- Holds 10 L of pesticide under a drone. Datum: ground below the machine's centre, y to the rear, z up.
- Hangs below a 3 mm tray, underside at z 333, against four 8 mm pads at (±57, −97) and (±100, 110). The tray has a 27.5 mm hole at (−100, −97) and a 31.5 x 27.5 mm slot, long in x, at (100, −97), to locate the tank.
- Two 20 mm straps pass round it at y −38 and 88.
- Filled from above at x ±189, y −97, through bought caps with 42 x 4 mm thread and a two-way vent valve.
- Outlet underneath: bought cap, 30 x 4 mm thread.
- 20 mm legs at y ±62 lean in to 153 mm from the centre at z 325, and stand wider below.
- At most 0.1 L may stay behind at 10° nose-up.
- Hard landing: 5.7 times the weight. Sun.
- 300 a year.

HDPE stands pesticide, but plain HDPE goes brittle in the sun, so the tank is moulded in a UV-stabilised grade. Rotation moulding makes a hollow body with its necks in one piece, from a tool that 300 a year can pay for. The process wants an even wall, here 3 mm, and generous radii: up to 55 mm below and 22 mm above. The roots of the two bosses and of the outlet neck are rounded to 3 mm, since cracks can start at sharp ones. The mould parts through the three necks, which are then cut open.

The body is 296 mm wide, which clears the legs, and 326 mm long. It has room for about 10.7 L, but the horns leave it 4 mm below the roof's inside and trap about 0.4 L of air. So it should take about 10.3 L to the brim; a filling test will tell.

The floor falls from z 232 at the rear to a sump at 178, with the outlet below it. It is level under the straps, so they don't creep. The residue at 10° is still to be measured.

Two 26 mm bosses pass through the tray and stop the tank sliding. The slot lets it shrink and grow. Filler necks stand on 44 mm horns that turn up beside the tray. Horns of 48 mm would pass only 1 mm ahead of the front legs, and the bosses' play alone lets the tank turn far enough to move them 1.3 mm there, so they would rub; 44 mm leaves 3 mm. There is no baffle, so a half-full tank can slosh.

CAD program (build123d, mm):

```python
"""Tank, rotation-moulded in UV-stabilised HDPE."""

import math
from build123d import *

TANK_WALL, TANK_EDGE, TANK_TOP_CORNER = 3, 15, 22
TANK_ROWS = [(-152, 140, 256, 323, 40), (-112, 148, 178, 325, 55), (-64, 148, 178, 325, 55), (-52, 148, 185, 325, 55), (-24, 148, 185, 325, 55),
             (74, 148, 210, 325, 55), (102, 148, 210, 325, 55), (174, 146, 232, 324, 55)]
TANK_BOSS_X = 100
TANK_BOSS_D = 26
TANK_BOSS_TOP = 343
TANK_RIB, TANK_RIB_Y = (60, 4), (-136, 126)
HORN_Y, HORN_Z, HORN_X, HORN_D, HORN_BEND, HORN_TOP, HORN_TAPER, HORN_BLEND = -97, 299, 189, 44, 30, 340, 7, 2  # the horns clear the front legs by 3 mm
NECK_D = 39
NECK_TOP = 360
OUTLET_D, OUTLET_Y, OUTLET_Z = 27, -82, 162
TANK_ROOT, ROOT_SINK = 3, 0.1  # rounding at the roots of bosses and outlet neck; their feet lie this far under the wall's surface
NECK_PITCH = 4
NECK_TURNS = 2
BEAD_START = -11
BEAD_HEIGHT = 1.5
UP = (0, 0, 1)
ON_BASE = (Align.CENTER, Align.CENTER, Align.MIN)


def rod(at, way, d, length, mode=Mode.ADD):
    with Locations(Plane(at, z_dir=way)):
        Cylinder(d / 2, length, align=ON_BASE, mode=mode)


def block(x, y, z, mode=Mode.ADD):
    with Locations((sum(x) / 2, sum(y) / 2, sum(z) / 2)):
        Box(abs(x[1] - x[0]), abs(y[1] - y[0]), abs(z[1] - z[0]), mode=mode)


def both(size):
    return -size / 2, size / 2


def rooted(at, way, d, length, wall):
    """A rod that starts inside the tank, with a rounded root where it leaves the wall, at that distance from its start."""
    with BuildPart() as piece:
        rod((0, 0, 0), UP, d + 2 * (TANK_ROOT + ROOT_SINK), wall - ROOT_SINK)
        rod((0, 0, 0), UP, d, length)
        fillet(piece.edges().filter_by(GeomType.CIRCLE).group_by(Axis.Z)[1].sort_by(SortBy.LENGTH)[0], TANK_ROOT)
    add(Plane(at, z_dir=way).location * piece.part)


TANK_BOSSES = [(side * TANK_BOSS_X, HORN_Y) for side in (-1, 1)]


def tank_section(row, inset=0):
    _, half, bottom, top, corner = row
    with BuildSketch() as section:
        with Locations((0, (top + bottom) / 2)):
            Rectangle(2 * (half - inset), top - bottom - 2 * inset)
        fillet(section.vertices().group_by(Axis.Y)[0], corner - inset)
        fillet(section.vertices().group_by(Axis.Y)[-1], TANK_TOP_CORNER - inset)
    return section.sketch


def bead(root, height, z):
    """A moulded right-hand thread on a wall of that diameter; a negative height stands inward."""
    foot, crest = root / 2 - height / 5, root / 2 + height
    with BuildPart() as coil:
        with BuildLine():
            Helix(NECK_PITCH, NECK_TURNS * NECK_PITCH, root / 2, center=(0, 0, z))
        with BuildSketch(Plane.XZ):
            Polygon((foot, z - 1.1), (crest, z - 0.5), (crest, z + 0.5), (foot, z + 1.1), align=None)
        sweep(is_frenet=True)
    return coil.part


FILLERS, OUTLET = [Pos(side * HORN_X, HORN_Y, NECK_TOP) for side in (1, -1)], Pos(0, OUTLET_Y, OUTLET_Z) * Rot(180, 0, 0)


def tank_form(inset):
    """The tank's outside, or with an inset the room in it."""
    (front, _, chin, *_), (belly, _, keel, *_) = TANK_ROWS[:2]
    lean = math.atan2(belly - front, chin - keel)
    rows = [list(row) for row in TANK_ROWS]
    rows[0][0] += inset
    rows[0][2] += inset * (math.tan(lean / 2) - 1)
    rows[1][0] += inset * math.tan(math.pi / 4 - lean / 2)
    rows[-1][0] -= inset
    with BuildPart() as tank:
        for row in rows:
            with BuildSketch(Plane.XZ.offset(-row[0])):
                add(tank_section(row, inset))
        loft(ruled=True)
        ends = tank.faces().filter_by(Axis.Y).sort_by(Axis.Y)
        fillet(ends[0].edges() + ends[-1].edges(), TANK_EDGE - inset)
        with BuildPart() as rib:
            block(both(TANK_RIB[0] - 2 * inset), (TANK_RIB_Y[0] + inset, TANK_RIB_Y[1] - inset), (HORN_Z, TANK_ROWS[1][3] + TANK_RIB[1] - inset))
            fillet(rib.edges(), 8 - inset)
        with BuildPart() as bosses:
            for point in TANK_BOSSES:
                rooted((*point, HORN_Z), UP, TANK_BOSS_D - 2 * inset, TANK_BOSS_TOP - inset - HORN_Z, TANK_ROWS[1][3] - inset - HORN_Z)
            fillet(bosses.edges().group_by(Axis.Z)[-1], 6 - inset)
        for side in (1, -1):
            with BuildLine(Plane.XZ.offset(-HORN_Y)) as path:
                FilletPolyline((side * (HORN_X - 80), HORN_Z), (side * HORN_X, HORN_Z), (side * HORN_X, HORN_TOP - HORN_TAPER), radius=HORN_BEND)
            with BuildSketch(Plane(path.line @ 0, x_dir=(0, 1, 0), z_dir=path.line % 0)):
                Circle(HORN_D / 2 - inset)
            sweep()
            fillet([e for e in tank.edges(Select.NEW) if abs(e.center().X) > HORN_X - 60], HORN_BLEND + inset)
            with Locations((side * HORN_X, HORN_Y, HORN_TOP - HORN_TAPER)):
                Cone(HORN_D / 2 - inset, NECK_D / 2 - inset, HORN_TAPER, align=ON_BASE)
            rod((side * HORN_X, HORN_Y, HORN_TOP), UP, NECK_D - 2 * inset, NECK_TOP - HORN_TOP)
        rooted((0, OUTLET_Y, OUTLET_Z + 40), (0, 0, -1), OUTLET_D - 2 * inset, 40, OUTLET_Z + 40 - keel - inset)
        if not inset:
            add([*[at * bead(NECK_D, BEAD_HEIGHT, BEAD_START) for at in FILLERS], OUTLET * bead(OUTLET_D, BEAD_HEIGHT, BEAD_START)])
    return tank.part


with BuildPart() as tank:
    add(tank_form(0))
    add(tank_form(TANK_WALL), mode=Mode.SUBTRACT)

result = tank.part
```
